- Two upright guide rods carry the lifting carriage of a child's gait trainer, and they must stand parallel. This part takes up the welding error at the foot of each rod.
- It sits between a steel pad welded to the post and the flange of the rod's foot. Both faces are 32 x 60 mm.
- Two M6 screws pass through it into the pad, 21 mm either side of the middle along the 60 mm.
- Nominal gap 1 mm; a welded frame may need 0.5 mm more or less.
- The foot pushes across the joint with about 130 N.
- Indoors, wiped with disinfectant.
- 200 a year.

A welded frame will not place two pads to the accuracy that guide rods want, and machining the frame after welding costs more than a loose plate. So the gap is measured and a shim picked to fill it. This one is the nominal 1 mm; the same outline is also cut thinner and thicker, between 0.5 and 1.5 mm.

It covers the whole 32 x 60 mm face, so the foot cannot rock on it, and its corners are rounded to 3 mm. The two M6 screws pass through plain 6.6 mm holes. They clamp the stack, and friction carries the 130 N.

I use 304 sheet because it needs no coating. Paint would add an uncertain thickness and creep under the screws. The shim is laser-cut and tumbled, since a burr would hold the faces apart.

CAD program (build123d, mm):

```python
"""Rod shim."""

import math
from build123d import *

ROD_PAD, ROD_SHIM = (32, 60, 8), 1  # the shim is picked from 0.5 to 1.5, so that the rods stand parallel
FOOT_BOLT = 21
CLEAR = {3: 3.4, 4: 4.5, 5: 5.5, 6: 6.6, 8: 9}
UP = (0, 0, 1)
STANDING = (Align.CENTER, Align.CENTER, Align.MIN)
CUT = Mode.SUBTRACT


def seat(origin, z=UP, x=None):
    return Location(Plane(origin=origin, z_dir=z, x_dir=x))


def grid(xs, ys, zs):
    return [(x, y, z) for x in xs for y in ys for z in zs]


def about(middle, half):
    return middle - half, middle + half


def path(points, close=False):
    """Lines through (x, y); a third number rounds that corner, or chamfers it if negative."""
    corners = []
    for k, point in enumerate(points):
        here = Vector(*point[:2])
        if len(point) < 3:
            corners.append([here])
            continue
        a, b = ((Vector(*points[j % len(points)][:2]) - here).normalized() for j in (k - 1, k + 1))
        half, r = math.radians(a.get_angle(b)) / 2, point[2]
        reach = r / math.tan(half) if r > 0 else -r
        middle = [here + (a + b).normalized() * (r / math.sin(half) - r)] if r > 0 else []
        corners.append([here + a * reach, *middle, here + b * reach])
    edges = []
    for k, corner in enumerate(corners):
        if len(corner) > 1:
            edges.append(Edge.make_three_point_arc(*corner) if len(corner) == 3 else Edge.make_line(*corner))
        onward = corners[(k + 1) % len(corners)][0]
        if (close or k + 1 < len(corners)) and (onward - corner[-1]).length > 1e-6:
            edges.append(Edge.make_line(corner[-1], onward))
    return Wire(edges)


def outline(points):
    return Face(path(points, close=True))


def prism(face, plane, start, end, mode=Mode.ADD):
    extrude(plane.offset(start) * face, amount=end - start, dir=plane.z_dir, mode=mode)


def cutout(points, way, d, depth):
    """Round holes that are cut with the outline, or printed."""
    with Locations([seat(point, way) for point in points]):
        Cylinder(d / 2, depth, align=STANDING, mode=CUT)


def rounded(width, height, r, x=0, y=0):
    return outline([(x + a * width / 2, y + b * height / 2, r) for a, b in ((-1, -1), (1, -1), (1, 1), (-1, 1))])


with BuildPart() as shim:
    prism(rounded(*ROD_PAD[:2], 3), Plane.XY, 0, ROD_SHIM)
    cutout(grid([0], about(0, FOOT_BOLT), [0]), UP, CLEAR[6], ROD_SHIM)

result = shim.part
```
